Six posts hold a quadcopter's top plate 20 mm above its deck, with the electronics between.

- Measured from the lower end, the deck's face is at 0 and the top plate's at 20 mm.
- M3 screws enter on the axis from both ends, 5 to 6 mm deep, tightened to 0.4 N m.
- The fitter spins each post by hand on to a screw that already stands up through the deck.
- Openings in the deck begin 3.5 mm from the axis of two of the posts and 3.15 mm from the axis of two others, and the foot must not overhang them.
- Together with two posts at the tail they carry 40 N from the battery at full throttle, and they keep the plates parallel.
- Every gram counts.
- With six to a frame, the yearly need is 18,000.

40 N shared between posts is a small load, so the screws and the fitter's fingers decide the shape. Each post is turned from 6061-T6 bar, which is light and taps well, and 18,000 a year suits a bar-fed lathe.

Both ends are 6 mm collars, 3.8 mm long. That stays 0.15 mm clear of the deck's nearest opening, or 0.45 mm at the chamfered end face, and leaves 1.5 mm of wall round the M3 thread. The lathe knurls the collars for grip. Between them the post narrows to 4.7 mm to save mass.

A 2.5 mm hole runs right through, and 8 mm at each end is tapped, so a screw 6 mm deep never bottoms. The thread's mouth opens to 3.4 mm, so the post finds the standing screw easily.

Both ends are alike, so it can't be fitted upside down. It is anodised.

The model, in build123d:

```python
"""Short standoff."""

from build123d import *

M3 = 3
M3_CORE = 2.5
BAY_H = 20
COLLAR_D, COLLAR_L, STANDOFF_WAIST_D, STANDOFF_TAPER, STANDOFF_CHAMFER = 6, 3.8, 4.7, 0.9, 0.3
TAP_DEPTH, TAP_MOUTH_D = 8, 3.4
length = BAY_H

collar, waist = COLLAR_D / 2, STANDOFF_WAIST_D / 2
foot = [(M3_CORE / 2, TAP_DEPTH), (M3 / 2, TAP_DEPTH), (M3 / 2, (TAP_MOUTH_D - M3) / 2), (TAP_MOUTH_D / 2, 0),
        (collar - STANDOFF_CHAMFER, 0), (collar, STANDOFF_CHAMFER), (collar, COLLAR_L), (waist, COLLAR_L + STANDOFF_TAPER)]
with BuildPart() as post:
    with BuildSketch(Plane.XZ):
        Polygon(*foot, *[(r, length - z) for r, z in reversed(foot)], align=None)
    revolve(axis=Axis.Z)

result = post.part
```
